Two of these parts together hold a 10.5 kV porcelain bushing on an outdoor transformer's cover, and they must go on after the bushing is standing, under sheds 130 mm across that begin about 93 mm up. Heights count from the underside of the porcelain's shoulder: the shoulder is 98 mm across and 20 mm high with a 1 mm cushion on top, the body above is 60 mm, and the steel seat must end up 4 mm below, so that the gasket is squeezed correctly and no further. Four M10 studs stand 50 mm above the seat on a 123 mm circle, with weld collars that need a space 14 mm across and 4.5 mm high, and nuts with a 21.8 mm flange; there is no money for moulds, at 900 pieces a year.

A closed ring small enough to grip the shoulder could not pass the 130 mm sheds, so the clamp is split. Each half is milled from 6061 aluminium plate, which needs no mould or die.

A 9 mm thick lip with a 66 mm bore reaches over the cushion and presses the shoulder down. Round each stud a foot goes down to the seat, and lands when the gap is 4 mm. Any further pull of the nut passes straight through the foot, so the half can neither tip nor press harder on the porcelain. Pockets under the feet, 14 mm wide and 4.5 mm deep, clear the weld collars.

The outside is 150 mm, with a 2 mm bevel on top. That just keeps the nut's flange, which reaches a radius of 72.4 mm, on the flat. The recess clears the shoulder by 2 mm all round. Each half stops 1 mm short of the middle, so the two never meet before their feet land.

The model, in FreeCAD:

```python
"""LV clamp."""

import FreeCAD as App
import Part
from FreeCAD import Vector
from math import cos, radians, sin

STUD_WELD_D, STUD_WELD_H = 14, 4.5  # room for the collar of an M10 weld stud
CLEAR = {5: 5.5, 6: 6.6, 8: 9, 10: 11, 12: 14, 16: 18, 20: 22}
SEAT_GASKET = 4
SHOULDER_H = 20
CLAMP_LIFT = 4
CLAMP_TOP = 30
CLAMP_FOOT_W = 30
CLAMP_BEVEL = 2
CLAMP_PLAY = 2
LIP_PLAY = 3
CUSHION_T = 1
LV = dict(
    body=60, shoulder=98, tail=70, tail_l=115, grooves=3, bore=26, neck=38, top=240, metal_cap=0, stem_top=319,
    sheds=5, shed_from=96, shed_pitch=29, shed_d=(130, 108), shed_root=10, droop=4, hole=74, circle=123, studs=4, clamp=150,
)  # tank hole 24/250


def polar(radius, angle):
    return radius * cos(radians(angle)), radius * sin(radians(angle))


def bolt_circle(circle, count=4, start=None):
    """Evenly spaced places, astride the x axis unless a first angle is given."""
    return [polar(circle / 2, (180 / count if start is None else start) + 360 * k / count) for k in range(count)]


def turned(profile):
    """A solid of revolution about z from (radius, z) corners."""
    points = [Vector(r, 0, z) for r, z in profile]
    face = Part.Face(Part.makePolygon(points + points[:1]))
    return face.revolve(Vector(0, 0, 0), Vector(0, 0, 1), 360)


def slot(x, y, length, width, z, height):
    """An upright slot cutter that runs from (x, y) towards -y, length between its end centres."""
    r = width / 2
    a, b = Vector(x + r, y, z), Vector(x - r, y, z)
    c, d = Vector(x - r, y - length, z), Vector(x + r, y - length, z)
    wire = Part.Wire([
        Part.Arc(a, Vector(x, y + r, z), b).toShape(),
        Part.LineSegment(b, c).toShape(),
        Part.Arc(c, Vector(x, y - length - r, z), d).toShape(),
        Part.LineSegment(d, a).toShape(),
    ])
    return Part.Face(wire).extrude(Vector(0, 0, height))


kind = LV

outer, seat, lip, ledge = kind["clamp"] / 2, kind["shoulder"] / 2 + CLAMP_PLAY, kind["body"] / 2 + LIP_PLAY, SHOULDER_H + CUSHION_T
studs = bolt_circle(kind["circle"], kind["studs"])
part = turned([(seat, CLAMP_LIFT), (outer, CLAMP_LIFT), (outer, CLAMP_TOP - CLAMP_BEVEL), (outer - CLAMP_BEVEL, CLAMP_TOP), (lip, CLAMP_TOP), (lip, ledge), (seat, ledge)])

foot_h = SEAT_GASKET + CLAMP_LIFT
base = Vector(0, 0, -SEAT_GASKET)
foot_ring = Part.makeCylinder(outer, foot_h, base).cut(Part.makeCylinder(seat, foot_h, base))
block = Part.makeBox(
    2 * (outer - seat), CLAMP_FOOT_W, foot_h,
    Vector(kind["circle"] / 2 - (outer - seat), -CLAMP_FOOT_W / 2, -SEAT_GASKET),
)
feet = [
    foot_ring.common(block.rotated(Vector(0, 0, 0), Vector(0, 0, 1), (180 + 360 * k) / kind["studs"]))
    for k in range(kind["studs"])
]
part = part.multiFuse(feet).removeSplitter()

# room for the studs' welds, and for their tips as the half slides in under the sheds
for x, y in studs:
    part = part.cut(slot(x, y, CLAMP_FOOT_W, STUD_WELD_D, -SEAT_GASKET, STUD_WELD_H))
for x, y in studs:
    part = part.cut(Part.makeCylinder(CLEAR[10] / 2, CLAMP_TOP, Vector(x, y, 0)))

half = Part.makeBox(4 * outer, 2 * outer, 2 * outer, Vector(-2 * outer, 1, -outer))
result = part.common(half).removeSplitter()
Part.show(result)
```
